A small lifting axis needs a pinion between its reducer and a hardened steel rack. Distances count from the reducer's face. The shaft is 16 mm, with its shoulder at 8, its end at 36, a 5 mm key to DIN 6885 and an M5 thread in the end. The rack, module 1.5 with a 20 degree pressure angle, lies between 26 and 43, its pitch line 16.5 mm from the shaft's axis. A moving profile passes 20 mm from that axis. At the motor's peak the teeth carry 1.8 kN, at up to 560 rpm, reversing at every stroke. Backlash should be small but never nothing. One for each of 120 machines a year.

A pitch radius of 16.5 mm at module 1.5 means 22 teeth. The tips reach 18 mm, which clears the profile by 2. The teeth run from 22 to 44, so they cover the rack's 17 mm with something over at both ends. At the peak, 1,800/(17 × 1.5 × 0.33) gives about 214 MPa at the tooth's root. With reversing load that calls for 42CrMo4, its teeth induction-hardened to live with the rack.

The blank is turned, broached and hobbed, and the bore is ground after hardening. Each tooth is thinned by 0.15 mm for backlash. A hub of 26 mm reaches back to the shaft's shoulder and fixes the pinion's position. Over the keyway about 4 mm of metal is left under the teeth. The bore runs 8 mm past the shaft's end, so a washer and the M5 screw pull the pinion against the shoulder.

The model, in build123d:

```python
"""Runner pinion."""

import math
from typing import NamedTuple
from build123d import *

UP = (0, 0, 1)


class Drive(NamedTuple):
    """High-inertia servo motor with a 60 or 80 flange on a planetary reducer of size AE070 or AE090, with a DIN 6885 key.

    Heights count from the reducer's face. brake is the holding torque; rpm is the axis's top speed, of the motor's 5000.
    """
    watts: int
    torque: float
    frame: int
    motor_l: int
    motor_pilot: int
    motor_circle: int
    motor_shaft: int
    brake: float
    rpm: int
    ratio: int
    reducer_d: int
    reducer_l: int
    pilot: int
    bolt_circle: int
    screw: int
    shaft: int
    key: int
    shoulder: int
    shaft_l: int
    end_screw: int
    teeth_z: tuple
    motor_g: int
    reducer_g: int
    head: str = "Cap"

    @property
    def rotor_r(self):
        return 0.3 * self.frame

    @property
    def wheel_l(self):  # from the shaft's shoulder to the end washer
        return self.teeth_z[1] - self.shoulder


CROSS_DRIVE = Drive(watts=400, torque=1.3, frame=60, motor_l=115, motor_pilot=50, motor_circle=70, motor_shaft=14, brake=0, rpm=3600, motor_g=1300,
                    ratio=6, reducer_d=70, reducer_l=70, pilot=52, bolt_circle=62, screw=5, reducer_g=1400,
                    shaft=16, key=5, shoulder=8, shaft_l=36, end_screw=5, teeth_z=(18, 45), head="Button")
RUNNER_DRIVE = CROSS_DRIVE._replace(motor_l=150, brake=1.6, rpm=4500, ratio=8, teeth_z=(22, 44), motor_g=1800, head="Cap")
HUB_WALL = 5


class Gearing(NamedTuple):
    """Pinion and square rack, 20 degree pressure angle."""
    module: float
    teeth: int
    rack: int
    rack_screw: int
    rack_screw_l: int

    @property
    def radius(self):
        return self.module * self.teeth / 2

    @property
    def step(self):
        return self.module * math.pi


RUNNER_GEARING = Gearing(1.5, 22, 17, 4, 20)
PRESSURE_ANGLE = 20
BACKLASH = 0.15


def level(z=0):
    """Sketch plane (x, y); it extrudes upward."""
    return Plane.XY.offset(z)


def both(size):
    return (-size, size)


def outline(plane, corners):
    """A polygon; a third number rounds that corner."""
    with BuildSketch(plane) as sketch:
        Polygon(*(corner[:2] for corner in corners), align=None)
        for a, b, radius in (corner for corner in corners if len(corner) > 2 and corner[2]):
            fillet(sketch.vertices().sort_by_distance((a, b, 0))[0], radius)
    return sketch.sketch


def rect(plane, across, along, radius=0):
    (a0, a1), (b0, b1) = sorted(across), sorted(along)
    return outline(plane, [(a0, b0, radius), (a1, b0, radius), (a1, b1, radius), (a0, b1, radius)])


def discs(plane, spots, diameter):
    with BuildSketch(plane) as sketch:
        with Locations(*spots):
            Circle(diameter / 2)
    return sketch.sketch


def disc(plane, diameter):
    return discs(plane, [(0, 0)], diameter)


def turned(corners):
    """Half section (radius, z) of a round piece."""
    return outline(Plane.XZ, corners)


CUT = Mode.SUBTRACT


def gear_section(module, teeth, backlash):
    """Involute teeth, the first on +x."""
    pitch, pressure = module * teeth / 2, math.radians(PRESSURE_ANGLE)
    base, root, tip = pitch * math.cos(pressure), pitch - 1.25 * module, pitch + module
    start = max(base, root + 0.3 * module)

    def flank(radius, tooth, hand):
        roll = math.acos(min(base / radius, 1))
        half = (module * math.pi / 2 - backlash) / 2 / pitch + math.tan(pressure) - pressure - math.tan(roll) + roll
        angle = 2 * math.pi * tooth / teeth + hand * (half + (0.2 * module / root if radius == root else 0))
        return (radius * math.cos(angle), radius * math.sin(angle))

    radii = (start, (start + 1.2 * tip) / 2.2, tip)
    with BuildSketch() as section:
        with BuildLine():
            for k in range(teeth):
                Line(flank(root, k, -1), flank(start, k, -1))
                ThreePointArc(*(flank(r, k, -1) for r in radii))
                RadiusArc(flank(tip, k, -1), flank(tip, k, 1), -tip)
                ThreePointArc(*(flank(r, k, 1) for r in radii[::-1]))
                Line(flank(start, k, 1), flank(root, k, 1))
                RadiusArc(flank(root, k, 1), flank(root, k + 1, -1), -root)
        make_face()
    return section.sketch


def keyway_reach(drive):
    return drive.shaft / 2 + (2.8 if drive.key == 6 else 2.3)  # DIN 6885


def keyed(blank, drive):
    """A wheel for a reducer's shaft, bored and keywayed."""
    r, start = drive.shaft / 2, drive.shoulder
    with BuildPart() as part:
        add(blank)
        revolve(turned([(0, start), (r + 0.5, start), (r, start + 0.5), (r, drive.teeth_z[1]), (0, drive.teeth_z[1])]), Axis.Z, mode=CUT)
        extrude(rect(level(start), (0, keyway_reach(drive)), both(drive.key / 2)), drive.wheel_l, mode=CUT)
    return part.part


drive = RUNNER_DRIVE
gearing = RUNNER_GEARING

low, high = drive.teeth_z
with BuildPart() as part:
    extrude(Pos(0, 0, low) * gear_section(gearing.module, gearing.teeth, BACKLASH), high - low, dir=UP)
    extrude(disc(level(drive.shoulder), drive.shaft + 2 * HUB_WALL), low - drive.shoulder)

result = keyed(part.part, drive)
```
